A robot's 11 mm thick tablet, 1.15 kg, stands on two metal feet, and a cushion is needed between its painted lower edge and each foot: 100 a year. The gap is 2 mm. Each foot is 26 mm wide and flat from the plane of the glass to 9.1 mm behind it, where its bend begins; the tablet's rear edge is rounded to 4 mm. When someone leans on one end of the screen with 200 N, one cushion may carry 232 N, and it must neither mark the paint nor creep out of place indoors.

A flat strip is enough, so I laser-cut it from 2 mm self-adhesive silicone sheet. Silicone does not stain paint as some black rubbers do, and the adhesive keeps the strip in place.

It is as wide as the foot, 26 mm, and 12 mm long. Its rear end stops 9 mm behind the glass, just short of the bend, so it lies flat; its front end stands 3 mm ahead of the foot. The tablet's flat lower edge rests on about 26 x 7 mm, so 232 N gives 1.3 MPa, which silicone takes with a little squeeze. The corners are rounded to 2 mm, as sharp ones peel first.

CAD program (build123d, mm):

```python
"""Foot pad, lying on its foot at z = 0. The origin is the strip's middle; y points to the tablet's back, and the plane of the glass is at y = -3."""

from build123d import *

SCREEN = (338, 221, 11)
FOOT_W = 26
FOOT_PAD_T = 2


def opening(x, z, width, height, radius):
    """A flat outline with rounded corners or ends, its middle at (x, z) in the sketch."""
    with BuildSketch() as flat:
        with Locations((x, z)):
            if 2 * radius < min(width, height):
                RectangleRounded(width, height, radius)
            elif width == height:
                Circle(radius)
            else:
                SlotOverall(max(width, height), min(width, height), rotation=90 * (height > width))
    return flat.sketch


width = FOOT_W
length = SCREEN[2] + 1
t = FOOT_PAD_T

with BuildPart() as strip:
    extrude(opening(0, 0, width, length, 2), t)

result = strip.part
```
